One of these closes each end of a servo motor's rotor, holds its sheets together and gives metal to remove when the rotor is balanced.

- Shaft seat: 41.94 mm diameter, steel. The ring must stay tight on it when the rotor runs hot, about 85 K above the workshop.
- Rotor stack: sheets 105 mm in diameter, with magnets on them out to 113 mm. The ring lies against its end face.
- Axial room: at the front, 12 mm from the stack to the shaft's collar, which is 54 mm in diameter.
- The finished rotor passes through a stator bore of 116 mm.
- It must not short the magnets' flux at their ends.
- Speed up to 4,000 rpm.
- 6,000 a year.

Steel against the magnet ends would lead flux round the air gap, so the ring is aluminium, 6061-T6, turned from bar.

Aluminium grows more than the shaft: 42 × 11.5 × 10⁻⁶ × 85 K = 0.04 mm. The bore is therefore 41.84 mm, 0.1 mm under the seat, and 0.06 mm of grip is left when hot. Warming the ring by about 100 K takes up the interference, and a little more lets it slide on.

A disc 112 mm in diameter and 5 mm thick covers the sheets and most of the magnets' ends, and passes the stator bore with 2 mm all round. Its rim is where balancing metal comes off: an 8 mm hole 4 mm deep, at 50 mm radius, removes 0.54 g, or 27 g·mm. It is milled with a flat bottom, as a drill's point, 2.4 mm longer, would go through the disc into the sheets.

A 60 mm hub lengthens the ring to 12 mm, and the front one bears on the collar. Both ends of the bore have a 0.8 mm lead-in, which leaves 10.4 mm of grip.

CAD program (build123d, mm):

```python
"""Balance ring."""

from build123d import *

LEAD_IN = 0.8  # chamfer at seats and spigots
BALANCE_D = 112
BALANCE_HUB_D = 60
BALANCE_T, BALANCE_L = 5, 12
BALANCE_SHRINK = 0.1  # the hot aluminium loses 0.04 of it
CORE_D = 42
CORE_PLAY = 0.06  # filled by the stack's adhesive
BALANCE_BORE = CORE_D - CORE_PLAY - BALANCE_SHRINK


def section(points, plane=Plane.XZ):
    """A closed outline; a third number rounds that corner."""
    with BuildSketch() as flat:
        with BuildLine():
            Polyline(*[p[:2] for p in points], close=True)
        make_face()
        for x, y, radius in (p for p in points if len(p) == 3):
            fillet(flat.vertices().sort_by_distance((x, y, 0))[0], radius)
    return plane * flat.sketch


def balance_ring_outline():
    """Outside and bore, each from the hub's end."""
    outside = [(BALANCE_HUB_D / 2 - LEAD_IN, BALANCE_L), (BALANCE_HUB_D / 2, BALANCE_L - LEAD_IN), (BALANCE_HUB_D / 2, BALANCE_T), (BALANCE_D / 2 - LEAD_IN, BALANCE_T), (BALANCE_D / 2, BALANCE_T - LEAD_IN), (BALANCE_D / 2, 0)]
    bore = BALANCE_BORE / 2
    return outside, [(bore + LEAD_IN, BALANCE_L), (bore, BALANCE_L - LEAD_IN), (bore, LEAD_IN), (bore + LEAD_IN, 0)]


outside, bore = balance_ring_outline()
with BuildPart() as ring:
    revolve(section([*outside, *bore[::-1]]), Axis.Z)

result = ring.part
```
